The fixed half of a drone's direct-drive propeller motor: it carries stator and bearings on a plastic housing. Heights are along the shaft from the housing's top face.

- Housing: centring hole 20.2; four M3 studs from below on a 50 mm circle at 45°; an 11 mm hole for the leads at 21 mm radius, at 0°.
- Stator: 60 x 10, bore 24, lower face at 11; its windings reach 3.2 below that.
- Two ball bearings, 8 x 16 x 5, lower faces at 1.5 and 17.5, with a spacer between their outer rings.
- Rotating parts: a magnet ring from 6 up, inside radius 30.5; a web from 24.6 up; a 10.4 mm boss entering the upper end; a shaft whose 10.4 mm head, from 0 to 1.5, bears on the lower bearing's inner ring from below.
- Thrust 50 N upward; torque 1.5 N m at most.
- The rotor must stay in place if an adhesive fails.
- Warm running, outdoors; 12,000 a year.

At 12,000 a year this is a die-casting: a 62 mm dish with a hollow post, in A380, which also carries heat away from the stator. Only the fits and a ring groove are turned.

The post's bore is 16.02 mm for bearings bonded in, since a press fit in aluminium loosens when warm. At the top a lip narrows it to 13.6 mm. Thrust passes from bearing to spacer to bearing and ends on this lip, so 50 N never hangs on adhesive. The groove under the lower bearing takes a snap ring, which stops bearings and rotor from sliding down if the bond fails.

Outside, the post is 23.96 mm for the bonded stator, above a shoulder that sets its height. The bond carries 1.5 N m / 12 mm = 125 N over about 750 mm², or 0.17 MPa.

The floor is 2.5 mm thick, stiffened by a rim. Four bosses hold M3 threads 7 mm long and end 0.8 mm under the windings. A 20 mm spigot centres the base, and one of four round openings passes the leads.

The model, in CadQuery:

```python
"""Motor base. Here z = 0 lies 8 mm below the housing's top face."""

import cadquery as cq

HOUSING_TOP = 8
MOTOR_BOLT_R = 25
PHASE_HOLE = (21, 0)
STATOR_BORE = 24
STATOR_Z = 19
BEARING, BEARING_ZS, POST_TOP = (8, 16, 5), (9.5, 25.5), 32  # 688
RING_GROOVE = (16.8, 8.3, 9.4)
LEAD_IN = 0.4

BASE_D, BASE_SPIGOT, BASE_LIP = 62, HOUSING_TOP - 1.5, BEARING_ZS[1] + BEARING[2]
STATOR_SEAT, BEARING_SEAT, LIP_BORE = STATOR_BORE - 0.04, BEARING[1] + 0.02, 13.6  # the stator is bonded on, and the bearings are bonded in with retaining compound

seat, bore, z = STATOR_SEAT / 2, BEARING_SEAT / 2, HOUSING_TOP

# Turned body, with its two inside corners rounded
body = (
    cq.Workplane("XZ")
    .polyline([
        (bore + LEAD_IN, BASE_SPIGOT), (10, BASE_SPIGOT), (10, z), (BASE_D / 2, z),
        (BASE_D / 2 - 0.12, z + 5), (29, z + 5), (28.8, z + 2.5), (13.6, z + 2.5),
        (13.2, STATOR_Z), (seat, STATOR_Z), (seat, POST_TOP - LEAD_IN),
        (seat - LEAD_IN, POST_TOP), (LIP_BORE / 2, POST_TOP), (LIP_BORE / 2, BASE_LIP),
        (bore, BASE_LIP), (bore, BASE_SPIGOT + LEAD_IN),
    ])
    .close()
    .revolve(360, (0, 0, 0), (0, 1, 0))
)
body = body.edges("%CIRCLE").filter(lambda e: abs(e.radius() - 28.8) < 0.01).fillet(0.8)
body = body.edges("%CIRCLE").filter(lambda e: abs(e.radius() - 13.6) < 0.01).fillet(1)

# Retaining ring groove
groove = (
    cq.Workplane("XY", origin=(0, 0, RING_GROOVE[1]))
    .circle(RING_GROOVE[0] / 2)
    .extrude(RING_GROOVE[2] - RING_GROOVE[1])
)
body = body.cut(groove)

# Tapered bosses for the motor bolts
boss = cq.Solid.makeCone(8.8 / 2, 8.4 / 2, 5, cq.Vector(0, 0, z + 2))
bosses = (
    cq.Workplane("XY")
    .polarArray(MOTOR_BOLT_R, 45, 360, 4)
    .eachpoint(lambda loc: boss.moved(loc))
)
body = body.union(bosses)

# Tapered openings for the phase wires
opening = cq.Solid.makeCone(11 / 2, 11.6 / 2, 4, cq.Vector(0, 0, z))
openings = (
    cq.Workplane("XY")
    .polarArray(PHASE_HOLE[0], 0, 360, 4)
    .eachpoint(lambda loc: opening.moved(loc))
)
body = body.cut(openings)

# M3 threads, right through the bosses
threads = (
    cq.Workplane("XY", origin=(0, 0, HOUSING_TOP))
    .polarArray(MOTOR_BOLT_R, 45, 360, 4)
    .circle(3 / 2)
    .extrude(8)
)

result = body.cut(threads)
```
